- Carries both driven wheels of a small robot vacuum, inside a swivelling turret.
- x = 0 is the turret's axis; x runs along the axle.
- Bearings: 2.15 mm bores in the turret's plastic walls, from 7.2 to 8.6 on each side. These walls must also locate the axle endways, with about 0.15 mm of play each way.
- Wheels: blind 1.95 bores from ±9 to floors at ±14.
- Bevel gear: 2.35 bore from x = 3.4 to 7.05. It is pushed on over the +x end and must stop at 3.4.
- An upright gear's nose ends 1.9 above the centreline at x = 0. If it sinks, the axle must stop it within 0.2 mm.
- Torque up to 30 mN m, where the tyres already slip; 1.4 N on each wheel; 205 rpm.
- 200,000 a year.

Steel wire, cold formed, gives the steps without cutting. The wire is 3.5 mm, and both ends are extruded down from it.

The thick barrel runs from x = -7.05 to 3.4 and does three jobs. Its left end faces the turret's wall with 0.15 mm of play. Its right end is the shoulder for the bevel gear, whose back faces the other wall with the same play, so no clips or spacers are needed. Its surface lies 0.15 mm under the upright gear's nose and stops it if it sinks.

The gear's seat is 2.4 mm across, while the ends are 2 mm. A knurl on the end adds about 0.1 mm, so the gear's 2.35 mm bore passes over it untouched.

The ends are the weakest section: 16 x 30 / (π x 8) = 19 MPa in shear. The axle is 28 mm long, so the wheels' blind bores stop on its ends and set the track. Knurls hold the wheels and the gear.

CAD program (CadQuery, mm):

```python
"""Drive axle. It is drawn upright, from its left end at z = 0 to its right end at z = 28; z = 14 is the turret's axis, x = 0."""

import cadquery as cq

LEAD = 0.3  # lead-in chamfer
BLIND = 1  # floor of a blind bore, which stops the shaft that is pressed in
SHAFT_D = 2
AXLE_BARREL_D = 3.5
AXLE_SEAT_D = 2.4
AXLE_FLOAT = 0.15
WHEEL_W = 6
TRACK = 24
AXLE_L = TRACK + WHEEL_W - 2 * BLIND
TURRET_BOX = (17.2, 16.2)
TURRET_WALL = 1.4
AXLE_BEVEL_H = (3.4, 6.1, 6.9)
TURRET_ROOM_X = TURRET_BOX[0] / 2 - TURRET_WALL

AXLE_STEPS = [AXLE_L / 2 + x for x in (AXLE_FLOAT - TURRET_ROOM_X, AXLE_BEVEL_H[0], AXLE_BEVEL_H[2], AXLE_L / 2)]


def make_drive_axle():
    """A pointed steel shaft; a knurl adds 0.1 where a gear or wheel is pressed on, and is drawn plain."""
    barrel_start, barrel_end, seat_end, length = AXLE_STEPS
    barrel = (
        cq.Workplane("XY", origin=(0, 0, barrel_start))
        .circle(AXLE_BARREL_D / 2)
        .extrude(barrel_end - barrel_start)
    )
    seat = (
        cq.Workplane("XY", origin=(0, 0, barrel_end))
        .circle(AXLE_SEAT_D / 2)
        .extrude(seat_end - barrel_end)
    )
    return (
        cq.Workplane("XY")
        .circle(SHAFT_D / 2)
        .extrude(length)
        .faces("<Z or >Z")
        .edges()
        .chamfer(LEAD)
        .union(barrel)
        .union(seat)
    )


result = make_drive_axle()
```
